This piece rides on one link of a C2050 chain and carries two fruit fingers, one each side. From the chain's axis and the lane's centre line: the plates are 15 mm high, their outer faces 6.8 or 9.0 out, with a 6.2 hole at mid-link. The strip below has a ridge 8.6 wide for the rollers, its top 5.1 down, and lips 28 wide and 3 thick, their top 8.1 down, on a web 21 wide. Fingers turn on 4.5 trunnions 22 out and 34 up, latches on 4.5 trunnions 20.5 out and 10 up; all hubs end 8.6 to 8.9 from mid-link. Each latch's spring hooks in at 12.9 out, 14.1 up, and holds the latch's toe against this piece 17 out, 12.7 down.

Produce of up to 0.7 kg lies across three fingers, 54 beyond their pivots, so each carries 0.23 kg and pulls its latch up with 4 N. The two blades, 4 thick, lie 3.5 either side of mid-link. Dropped 45° a finger hangs plumb 27 out, and must stop there. Raised 6° to be weighed it must stop too: a 4.2 stud on its tail, 14.6 beyond the centre line and 37.5 up when level, lands on this piece. Links are 31.75 apart and bend 15° round a sprocket. It runs damp and ungreased, and we need 6,000 a year.

Acetal gives dry pivots and tongues that can bend, and 6,000 a year pays for an injection mould with four slides. Length comes first: at 15° a link, legs 15.5 mm deep leave 27.7 mm, so I make the block 26.5.

Two tongues snap 5.9 mm studs into the plates' holes. Shoes 0.15 above the strip's lips and hooks that reach 3 mm under them, with a gap of 0.25, stop fruit on one side from rolling the saddle over.

Two cross walls hold all the pivots in 4.75 mm seats, with barbs that narrow the mouth to 3.8. The finger's seats open upward and the latch's outward, because the fruit presses the first down and pulls the second up. A rib on each side reaches 27 mm out, 40 mm below the finger's pivot. That long lever keeps the force low when finger and fruit land. Walls thin toward their ends for draft.

The part in CadQuery (millimetres):

```python
"""Finger saddle. A block little wider than its latches; a dropped finger's belly lands on the rib below the clip."""

from math import acos, atan2, cos, degrees, hypot, radians, sin, tan
import cadquery as cq

DRAFT = 1
DEEP_DRAFT = 0.6
SEAT_D = 4.75
SEAT_THROAT = 3.8
SEAT_LEDGE = 1.4
SEAT_RIM = 4.6
BLADE_HALF = 2
INSIDE_R = 1.3
STRIP_Z = 69
RIDGE_Z = 72
LIP_Z = 66
ROLLER_D = 10.16
PLATE_H = 15
CHAIN_Z = RIDGE_Z + ROLLER_D / 2
WALL_IN, WALL_OUT, LEG_IN, LEG_OUT = 10.4, 13, 14.5, 17
ROOF_Z, DECK_Z, ROOF_TOP, STEP_Z, LEG_Z = PLATE_H / 2, 9.7, 10, -5, -15.5
SHOE_Z, HOOK_Y, HOOK_Z = STRIP_Z - CHAIN_Z + 0.15, 11, LIP_Z - CHAIN_Z - 0.25  # shoes over the strip's lips and hooks under them let a carrier roll 0.9 degrees
FINGER_HOOKS = [(0, 6.5)]
HOOK_RAMP, MOUTH = (1.5, 0.7), (2, 0.8)  # run and rise of the lead-ins on hooks, shoes and legs, for the joints between strips
END_PLATE_IN = 8.6
END_PLATE_T = 3.2
STOP_RIB_T = 2.3
FINGER_SADDLE_L = 26.5
TONGUE_HALF, TONGUE_Z, TONGUE_T = 3.6, (-3.3, 15), (1.2, 1.6)  # at the tip and at the root; it bends 3.5 over the outer plates, a strain of 3%
STUD_D, STUD_Y, STUD_NOSE = 5.9, 5.5, 1.5
CLIP_GAP, CLIP_HALF, CLIP_OUT, CLIP_TOP = 1.2, 7.4, 12, 17.5
LATCH_AT = (20.5, 10)
LEVER_HALF = 2.5
SPRING_WIRE = 0.35
SPRING_R = 3.5
SPRING_TURNS = 4
SPRING_LEG = 7.9
SPRING_HOLE = 1.6
FINGER_X, FINGER_AT, FINGER_DROP, FINGER_LIFT = -3.5, (22, 34), 45, 6  # dropped, its belly hangs plumb beside the saddle
FINGER_STOP_Z = -7.4  # the rib that stops it lies level with the shoes, far below the pivot, for the produce lands on the dropped finger
FINGER_SOLE = [(116, -2, 1.5), (65, -2, 2)]
TAIL_STUD, TAIL_STUD_R = (-14.6, 37.5), 2.1  # it lands on the saddle when the tab has lifted the finger to be weighed


def slope(angle):
    return tan(radians(angle))


def swung(point, about, angle):
    c, s, u, v = cos(radians(angle)), sin(radians(angle)), point[0] - about[0], point[1] - about[1]
    return about[0] + u * c - v * s, about[1] + u * s + v * c


def polar(about, radius, angle):
    return swung((about[0] + radius, about[1]), about, angle)


def cheek_y(z):
    """How far out the clips' inner faces lie at height z."""
    return CHEEK_IN + (z - DECK_Z) * slope(DEEP_DRAFT)


CHEEK_IN = 9.2
SPRING_REACH, SPRING_SPLAY = hypot(SPRING_R, SPRING_LEG), degrees(atan2(SPRING_LEG, SPRING_R))
SPRING_CLOCK = -degrees(acos((LEVER_HALF + SPRING_WIRE / 2) / SPRING_REACH)) - SPRING_SPLAY


def outline(*corners):
    """A face through corners (u, v) or (u, v, radius)."""
    face = cq.Sketch().face(cq.Wire.makePolygon([cq.Vector(*c[:2]) for c in corners], close=True))
    for c in corners:
        if len(c) > 2:
            face = face.reset().vertices(cq.selectors.NearestToPointSelector((*c[:2], 0))).fillet(c[2])
    return face.reset()


def both_sides(half):
    """Corners of a shape that is symmetric about v, from those of its right half."""
    return [*half, *[(-c[0], *c[1:]) for c in reversed(half) if c[0]]]


def panel(u0, u1, v0, v1):
    return [(u0, v0), (u1, v0), (u1, v1), (u0, v1)]


def grown(corners, by):
    """Anticlockwise corners, after every side has moved outward by that much."""
    result = []
    for (a, b, *_), (u, v, *r), (c, d, *_) in zip([corners[-1], *corners], corners, [*corners[1:], corners[0]]):
        before, after = hypot(u - a, v - b), hypot(c - u, d - v)
        m, n = (v - b) / before, (a - u) / before
        p, q = (d - v) / after, (u - c) / after
        k = by / (1 + m * p + n * q)
        result.append((u + k * (m + p), v + k * (n + q), *[radius + by for radius in r]))
    return result


def drafted(plane, corners, amount, draft):
    """A prism on anticlockwise corners, which thins along its way."""
    end = outline(*grown(corners, -abs(amount) * slope(draft)))
    return plane.placeSketch(outline(*corners), end.moved(cq.Location((0, 0, amount)))).loft(ruled=True)


def along(face, half):
    """A prism along the lane from x = -half to half."""
    return cq.Workplane("YZ", origin=(-half, 0, 0)).placeSketch(face).extrude(2 * half)


def drafted_plan(near, far, reach, draft=DRAFT):
    """Plan of a cross wall from x = near to far, which thins toward both sides of the lane."""
    lean = reach * slope(draft)
    return outline((near, 0), (near + lean, -reach), (far - lean, -reach), (far, 0), (far - lean, reach), (near + lean, reach))


def saddle_section(skirt, top):
    """Outside of the walls that straddle the chain, and of the legs that straddle the strip."""
    return outline(*both_sides([(LEG_OUT, skirt), (LEG_OUT, STEP_Z, 1), (WALL_OUT, STEP_Z + 1, INSIDE_R), (WALL_OUT, top, 2), (0, top + 0.3)]))


def chain_section(bottom, mouth=0):
    """The room for chain and strip inside a saddle; a mouth widens it at the legs and shoes."""
    shoe, leg = SHOE_Z + mouth, LEG_IN + mouth
    return outline(*both_sides([(leg + (shoe - bottom) * slope(DRAFT), bottom), (leg, shoe, 0.6), (WALL_IN + (ROOF_Z - shoe) * slope(DRAFT), shoe), (WALL_IN, ROOF_Z, INSIDE_R)]))


def seat(at, opens):
    """A trunnion's seat, open in that direction: two barbs, and their lead-in."""
    r, throat, ledge = SEAT_D / 2, SEAT_THROAT / 2, SEAT_LEDGE
    half = [(r, 0), (r, ledge), (throat, ledge), (throat, ledge + 0.6), (r + 0.3, ledge + 2.5), (r + 0.3, ledge + 5)]
    return (
        cq.Workplane("YZ", origin=(-FINGER_SADDLE_L, *at))
        .transformed(rotate=(0, 0, opens - 90))
        .polyline(both_sides(half))
        .threePointArc((0, -r), (r, 0))
        .close()
        .extrude(2 * FINGER_SADDLE_L)
    )


def spring_hole(at):
    """The hole in a cross wall, against whose side a latch's spring hooks."""
    angle = SPRING_CLOCK - 360 * SPRING_TURNS - SPRING_SPLAY
    centre = polar(polar(at, SPRING_REACH, angle), (SPRING_HOLE - SPRING_WIRE) / 2, angle - 90)
    return cq.Workplane("YZ", origin=(-FINGER_SADDLE_L, *centre)).circle(SPRING_HOLE / 2).extrude(2 * FINGER_SADDLE_L)


def chain_room(start, end, bottom):
    """The tunnel through a carrier from x = start to end, with a mouth at both ends."""
    run, rise = MOUTH
    stations = ((start - 1, rise), (start, rise), (start + run, 0), (end - run, 0), (end, rise), (end + 1, rise))
    sections = [chain_section(bottom, mouth).moved(cq.Location((0, 0, x))) for x, mouth in stations]
    return cq.Workplane("YZ").placeSketch(*sections).loft(ruled=True)


def hook(x, half, side):
    """Reaches under the strip's lip, so that fruit on one side doesn't overturn the chain."""
    face = panel(x - half, x + half, *sorted((side * HOOK_Y, side * (LEG_IN + 1))))
    return drafted(cq.Workplane("XY", origin=(0, 0, HOOK_Z)), face, LEG_Z - HOOK_Z, DRAFT)


def hook_window(x, half, side):
    """The opening in a leg through which the mould forms a hook's top, with a ramp at both ends."""
    run, rise = HOOK_RAMP
    face = [(x + u, v) for u, v in both_sides([(half + 0.2 - run, HOOK_Z), (half + 0.2, HOOK_Z - rise), (half + 0.2, SHOE_Z)])]
    return drafted(cq.Workplane("XZ", origin=(0, side * HOOK_Y, 0)), face, -side * 8, -DRAFT)


def clip_frames(top):
    """The two walls on the roof from which the tongues hang."""
    face = panel(-CLIP_HALF, CLIP_HALF, ROOF_Z + 1, top)
    return (
        drafted(cq.Workplane("XZ", origin=(0, -CLIP_OUT, 0)), face, 3 - CLIP_OUT / 2, -DRAFT)
        .cut(along(outline(*both_sides([(cheek_y(z), z) for z in (0, top + 1)])), 2 * CLIP_HALF))
        .mirror("XZ", union=True)
    )


def clip_window(side):
    """The opening round a tongue."""
    half, (tip, root) = TONGUE_HALF + CLIP_GAP, TONGUE_Z
    return drafted(cq.Workplane("XZ", origin=(0, side * (CHEEK_IN - 1), 0)), panel(-half, half, tip - CLIP_GAP, root), -side * 10, -DEEP_DRAFT)


def clip_shaft(side):
    """The opening in the roof through which the mould forms a stud's top."""
    half = TONGUE_HALF + CLIP_GAP
    return drafted(cq.Workplane("XY"), panel(-half, half, *sorted((side * (STUD_Y - 1), side * cheek_y(0)))), ROOF_TOP + 1, -DEEP_DRAFT)


def stud_ramp():
    """The underside of a stud, which the link's plate wedges aside as the carrier is pushed on."""
    return [(STUD_Y, STUD_NOSE), (cheek_y(0), -STUD_D / 2)]


def clip_tongues():
    (tip, root), (thin, thick) = TONGUE_Z, TONGUE_T
    inner = [(cheek_y(root + 1), root + 1), (cheek_y(0), 0), (cheek_y(-tip + 1), tip - 1)]
    blade = [(-TONGUE_HALF, root + 1), (-TONGUE_HALF, tip, 3), (TONGUE_HALF, tip, 3), (TONGUE_HALF, root + 1)]
    tongue = drafted(cq.Workplane("XZ", origin=(0, CHEEK_IN - 1, 0)), blade, -4, DEEP_DRAFT).intersect(
        along(outline(*inner, (inner[2][0] + thin, tip - 1), (inner[0][0] + thick, root + 1)), CLIP_HALF)
    )
    stud = (
        cq.Workplane("XZ", origin=(0, STUD_Y, 0))
        .circle(STUD_D / 2)
        .extrude(STUD_Y - CHEEK_IN - 0.5)
        .intersect(along(outline(*stud_ramp(), (CLIP_OUT, -STUD_D / 2), (CLIP_OUT, STUD_D), (STUD_Y + 0.2, STUD_D)), STUD_D))
    )
    return tongue.union(stud).mirror("XZ", union=True)


def cross_wall(plate, side, inner=END_PLATE_IN):
    """A wall across the lane on that side of x = 0; it thins toward both ends and, above the roof, toward its top."""
    near, far = sorted((side * inner, side * (inner + END_PLATE_T)))
    lean = 50 * slope(DEEP_DRAFT)
    plans = [
        drafted_plan(near + thinner, far - thinner, 50, DEEP_DRAFT).moved(cq.Location((0, 0, z)))
        for z, thinner in ((LEG_Z, 0), (ROOF_Z, 0), (ROOF_Z + 50, lean))
    ]
    return cq.Workplane("XY").placeSketch(*plans).loft(ruled=True).intersect(plate)


def stop_rib(z, thick, end, reach):
    """A shelf on an end plate, with its underside at z, out to y = end and along the lane to x = reach."""
    face = panel(-END_PLATE_IN - 1, reach, z, z + thick)
    return drafted(cq.Workplane("XZ", origin=(0, cheek_y(z), 0)), face, cheek_y(z) - end, DEEP_DRAFT)


def saddle(length, plate, rib, hooks):
    """Clips over the chain, and carries the pivots of both sides in two end plates."""
    plan = drafted_plan(-length / 2, length / 2, LEG_OUT + 1)
    body = along(saddle_section(LEG_Z, ROOF_TOP), length).intersect(
        cq.Workplane("XY", origin=(0, 0, 2 * LEG_Z)).placeSketch(plan).extrude(-4 * LEG_Z)
    )
    for side in (-1, 1):
        body = body.union(cross_wall(plate, side))
    body = (
        body.union(rib)
        .union(rib.rotate((0, 0, 0), (0, 0, 1), 180))
        .union(clip_frames(CLIP_TOP))
        .cut(chain_room(-length / 2, length / 2, LEG_Z - 1))
    )
    for side in (-1, 1):
        for at in hooks:
            body = body.union(hook(*at, side))
    for side in (-1, 1):
        body = body.cut(clip_window(side)).cut(clip_shaft(side))
        for at in hooks:
            body = body.cut(hook_window(*at, side))
    return body.union(clip_tongues())


def finger_saddle_cuts():
    """Seats, spring holes, and the hollow between the ears, in which the tails' studs land."""
    (y, z), floor = FINGER_AT, swung(TAIL_STUD, FINGER_AT, FINGER_LIFT)[1] - TAIL_STUD_R
    hollow = outline(*both_sides([(y - SEAT_RIM, floor, 1), (y - SEAT_RIM, z + 2 * SEAT_RIM)]))
    cuts = [seat(FINGER_AT, 90), seat(LATCH_AT, 0), spring_hole(LATCH_AT)]
    return [along(hollow, FINGER_SADDLE_L), *cuts, *[cut.mirror("XZ") for cut in cuts]]


(y, z), (latch_y, latch_z), rim = FINGER_AT, LATCH_AT, SEAT_RIM
plate = along(
    outline(*both_sides([(LEG_OUT - 1.5, STEP_Z - 1), (LEG_OUT, latch_z - rim - 0.3, 2), (latch_y + rim - 0.4, latch_z - rim, 1), (latch_y + rim - 0.4, latch_z + rim + 0.5, 1),
                         (latch_y - 1, latch_z + 2 * rim, 4), (latch_y - 1, z - 2 * rim, 4), (y + rim, z - rim + 1, 3), (y + rim, z + rim - 0.4, 1), (0, z + rim)])),
    END_PLATE_IN + 2 * END_PLATE_T,
)
for cut in finger_saddle_cuts():
    plate = plate.cut(cut)
rib = stop_rib(FINGER_STOP_Z, STOP_RIB_T, swung(FINGER_SOLE[1], FINGER_AT, -FINGER_DROP)[0], FINGER_X + BLADE_HALF)

result = saddle(FINGER_SADDLE_L, plate, rib, FINGER_HOOKS)
```
